- In a large drone, this conductor shares the current of two battery strings among four arms. One serves each pole.
- Datum: the aircraft's upright axis; 0° points to its left.
- Six terminals, with M5 screws on a radius of 46: the strings at 0° and 180°, the arms at 45°, 135°, 225° and 315°. Each terminal's tongue is 2 thick and 14 wide and points outward; its thicker body begins at radius 62. The screws are M5 x 8, and nuts underneath can't be reached. An insulating cap covers each tongue and its screw.
- Support: four insulating M4 posts on the same radius, at 67.5°, 112.5°, 247.5° and 292.5°.
- A bundle of signal cables passes up the middle, through a circle of 56.
- Current: 490 A from each string for seconds, about 215 A continuous. Up to 104.4 V.
- Vibration and some damp. A dropped tool must not short it.
- 200 a year.

A flat ring puts every terminal on one radius and gives each current two ways round. I laser-cut it from 5 mm copper, 120 outside and 64 inside. That stays short of the terminals' bodies and clears the signal cables.

The narrowest place is beside an M5 hole: (28 - 5) x 5 = 115 mm². A string's 490 A splits in two, so 245 / 115 = 2.1 A/mm² at peak, which hardly warms it.

The thickness also serves the screws. Nuts can't be reached, so the six terminal holes are tapped M5 through the full 5 mm. The four post holes are plain, 4.5 across.

The ring is tinned against corrosion at the contacts. It is then coated with epoxy powder except at the terminals' seats, so a dropped tool meets no bare copper on it. The caps keep the tool off the tongues and screw heads, which are live too.

CAD program (build123d, mm):

```python
"""Bus ring."""

import math
from build123d import *

ARM_ANGLES = (225, 315, 45, 135)
BUS_D = 120
BUS_BORE = 64
BUS_T = 5
BUS_R = 46
POST_ANGLES = (67.5, 112.5, 247.5, 292.5)
LUG_ANGLES = (*ARM_ANGLES, 0, 180)
LOW = (Align.CENTER, Align.CENTER, Align.MIN)
CLEAR = {3: 3.4, 4: 4.5, 5: 5.5, 6: 6.6}


def polar(r, angle):
    return r * math.cos(math.radians(angle)), r * math.sin(math.radians(angle))


def ring(outside, bore, height, edge=0.0):
    with BuildPart(mode=Mode.PRIVATE) as p:
        Cylinder(outside / 2, height, align=LOW)
        Cylinder(bore / 2, height, align=LOW, mode=Mode.SUBTRACT)
        if edge:
            chamfer(p.edges().filter_by(GeomType.CIRCLE), edge)
    return p.part


with BuildPart() as p:
    add(ring(BUS_D, BUS_BORE, BUS_T))
    for angles, d in ((POST_ANGLES, CLEAR[4]), (LUG_ANGLES, 5)):
        with Locations(*[polar(BUS_R, a) for a in angles]):
            Hole(d / 2)

result = p.part
```
